Please design the body that holds a small monochromator's optics in line and in the dark. 1,000 a year. Datum: x midway between the two light openings, y from the foot of the inner face of the wall that holds them, z from the base.

- Entrance slit, 9.5 across, at x 28; fibre end, 6 across, at x -28. Both at z 34, y -2.5.
- Mirror 76 x 24, 6 thick, its face at y 122.5, z 34.
- Grating arm: M4 shoulder screw at x 0, y 20, on a seat at z 8.2. Its spring hooks on a 3 mm pin at x 15, y 65.
- From the front face at y -32: lens tube, 16, at x 28, z 34; filter wheel motor, pilot 16, at x 5, z 34; grating motor, sleeve 14, at x -49, z 29.
- Filter wheel: 57 across, y -23 to -10 with its hub.
- Screws in the front face, M3: 19 above and below the axis of each motor, and 9 above the fibre end. An M3 set screw from the side at +x, at y -28.5, z 34, holds the lens tube.
- Index sensors, M5 x 0.5: for the wheel through the front wall at x -18, z 34; for the grating drive through the side wall at -x, at y 10, z 29.
- Deck screws: M3 at x -66 and 45, y 0 and 128.
- Free height 74.

Alignment asks for one stiff body. Milled from solid, it would start as a 3.7 kg block and lose most of it. At 1,000 a year a gravity die casting in A356 is the better start, with seats and bores machined afterwards and the inside painted black.

The shape is an open tub, 110 x 172 mm at its base and 64 mm high, with 4.5 mm walls and floor and 1 degree of draft. A cross wall, 6 mm thick at its foot, splits off an 18 mm bay for the filter wheel. Light passes this wall only through the slit's 4 mm hole, the fibre end and the motor's sleeve, so strays from the lamp stay in the bay. The front wall is 8 mm thick at its foot, for the threads and the lens tube's seat.

Two cast pillars carry the mirror and are milled to its place. Four bosses on the side walls are tapped M3 at both ends, for deck and lid. The arm's pivot and the spring's pin have bosses of their own.

The part in FreeCAD (millimetres):

```python
"""Monochromator housing."""

import FreeCAD as App
import Part
from FreeCAD import Vector
from math import radians, sin, tan


def span(size, middle=0):
    return middle - size / 2, middle + size / 2


WIDTH = 305
DRAFT = 1
M3_DEEP = 8
PRESS = 0.03  # interference of the spring's pin
INDEX_D = 5
INDEX_L = 25
SMALL_EARS = 19
SMALL_PILOT = 16
MONO_X, MONO_Y, MONO_H, MONO_WALL = (-65.5, 44.5), (-32, 140), 64, 4.5
BEAM = 34
SLIT_X = 28
SLIT_Y = -2.5
FOCUS = 125
BAY_Y = (-24, -6)
MONO_BOSSES = [(x, y) for x in (-66, 45) for y in (0, 128)]
MIRROR_H = 24
MIRROR_T = 6
MIRROR_RIB = 25
GRATING_Y = 20
ARM_Z = 9.5
ARM_T = 8.8
TAIL = 15
SHIM_T = 0.5
WASHER_T = 0.8
PIVOT_SEAT = ARM_Z - SHIM_T - WASHER_T
SPRING_POST = 45
ANVIL_X = -49
ANVIL_Z = 29
ANVIL_L = 8
SINE_PIN = 4
POST_DEEP = 11
WHEEL_R = 23
SPIGOT_D = 16
SPIGOT_L = 7
SLIT_D = 9.5
BUNDLE_D = 6
SLEEVE_D = 14
WHEEL_INDEX, GRATING_INDEX = (SLIT_X - 2 * WHEEL_R, BEAM), (GRATING_Y - SINE_PIN / 2 - ANVIL_L, ANVIL_Z)  # at the first filter, and at zero order
MONO_BORES = [(SLIT_X, BEAM, SPIGOT_D, BAY_Y[0]), (SLIT_X - WHEEL_R, BEAM, SMALL_PILOT, BAY_Y[0]), (SLIT_X, BEAM, SLIT_D + 0.1, SLIT_Y),
              (SLIT_X, BEAM, 4, 0), (-SLIT_X, BEAM, BUNDLE_D, 0), (ANVIL_X, ANVIL_Z, SLEEVE_D + 0.2, 0)]  # x, z, diameter, end
SMALL_SEATS = [(x, z + s * SMALL_EARS) for x, z in ((SLIT_X - WHEEL_R, BEAM), (ANVIL_X, ANVIL_Z)) for s in (-1, 1)]
BUNDLE_SCREW = 9
FLANGE_SCREWS = [*SMALL_SEATS, (-SLIT_X, BEAM + BUNDLE_SCREW)]
RIGHT = Vector(1, 0, 0)
LEFT = Vector(-1, 0, 0)
REAR = Vector(0, 1, 0)
UP = Vector(0, 0, 1)
DOWN = Vector(0, 0, -1)


def block(x, y, z):
    """A box between limits."""
    return Part.makeBox(x[1] - x[0], y[1] - y[0], z[1] - z[0], Vector(x[0], y[0], z[0]))


def bore(places, way, d, depth):
    """Round holes that start at places and run the given way."""
    return [Part.makeCylinder(d / 2, depth, Vector(*p), way) for p in places]


def rounded(u, v, z, radius):
    """The outline of a rounded rectangle between limits, at height z."""
    left, right = u[0] + radius, u[1] - radius
    front, back = v[0] + radius, v[1] - radius
    centres = [(right, back), (left, back), (left, front), (right, front)]
    arcs = [Part.makeCircle(radius, Vector(x, y, z), UP, 90 * i, 90 * i + 90) for i, (x, y) in enumerate(centres)]
    edges = []
    for i, arc in enumerate(arcs):
        following = arcs[(i + 1) % 4]
        edges += [arc, Part.makeLine(arc.valueAt(arc.LastParameter), following.valueAt(following.FirstParameter))]
    return Part.Wire(edges)


def pad(z, u, v, radius, depth, taper):
    """A rounded rectangle between limits at height z, extruded; it narrows by taper, whether it runs up or down."""
    inset = abs(depth) * tan(radians(taper))
    start = rounded(u, v, z, radius)
    end = rounded((u[0] + inset, u[1] - inset), (v[0] + inset, v[1] - inset), z + depth, radius - inset)
    return Part.makeLoft([start, end], True, True)


def housing_casting(stock):
    """The tub as cast, with so much stock on its rim, base and pivot seat."""
    rim, lean = MONO_H + stock, (MONO_H + stock) * sin(radians(DRAFT))
    inside = MONO_X[0] + MONO_WALL - lean, MONO_X[1] - MONO_WALL + lean
    tub = pad(rim, (MONO_X[0] - lean, MONO_X[1] + lean), (MONO_Y[0] - 0.8 - lean, MONO_Y[1] + lean), 6, -MONO_H - 2 * stock, DRAFT)
    for x, y in MONO_BOSSES:
        tub = tub.fuse(Part.makeCone(5, 5 + lean, MONO_H + 2 * stock, Vector(x, y, -stock)))
    tub = tub.removeSplitter()
    for near, far in (BAY_Y, (0, MONO_Y[1] - MONO_WALL)):
        hollow = pad(rim, inside, (near - lean, far + lean), 4, MONO_WALL - MONO_H - stock, DRAFT)
        hollow = hollow.makeFillet(2, [e for e in hollow.Edges if e.CenterOfMass.z < MONO_WALL + 0.1])
        tub = tub.cut(hollow)
    for s in (-1, 1):
        tub = tub.fuse(pad(MONO_WALL, span(6.5, s * MIRROR_RIB), (SLIT_Y + FOCUS - 1, MONO_Y[1] - 1), 2, BEAM + MIRROR_H / 2 - MONO_WALL, DRAFT))
    tub = tub.removeSplitter()
    for place, radius, top in (((0, GRATING_Y), 7, PIVOT_SEAT + stock), ((TAIL, GRATING_Y + SPRING_POST), 4.5, ARM_Z + ARM_T)):
        foot = Vector(*place, MONO_WALL)
        tub = tub.fuse(Part.makeCone(radius, radius - 0.5, top - MONO_WALL, foot)).removeSplitter()
        tub = tub.makeFillet(2, [e for e in tub.Edges if (e.CenterOfMass - foot).Length < 0.01])
    return tub


face = MONO_Y[0]
cuts = [
    block(span(WIDTH), (face - 5, face), (0, MONO_H)),
    block(span(2 * MIRROR_RIB + 8), (FOCUS - 10, SLIT_Y + FOCUS + MIRROR_T), (BEAM - MIRROR_H / 2, MONO_H)),
]
for x, z, d, end in MONO_BORES:
    cuts += bore([(x, face, z)], REAR, d, end - face)
cuts += bore([(x, face, z) for x, z in FLANGE_SCREWS], REAR, 3, BAY_Y[0] - face)
cuts += bore([(SLIT_X, face + SPIGOT_L / 2, BEAM)], RIGHT, 3, 20)
for z, way in ((0, UP), (MONO_H, DOWN)):
    cuts += bore([(x, y, z) for x, y in MONO_BOSSES], way, 3, M3_DEEP)
cuts += bore([(0, GRATING_Y, 0)], UP, 4, PIVOT_SEAT)
cuts += bore([(WHEEL_INDEX[0], face, WHEEL_INDEX[1])], REAR, INDEX_D, BAY_Y[0] - face + 1)
cuts += bore([(ANVIL_X, *GRATING_INDEX)], LEFT, INDEX_D, INDEX_L)
cuts += bore([(TAIL, GRATING_Y + SPRING_POST, ARM_Z + ARM_T)], DOWN, 3 - PRESS, POST_DEEP)

housing = housing_casting(0)
for tool in cuts:
    housing = housing.cut(tool)

result = housing.removeSplitter()
Part.show(result)
```
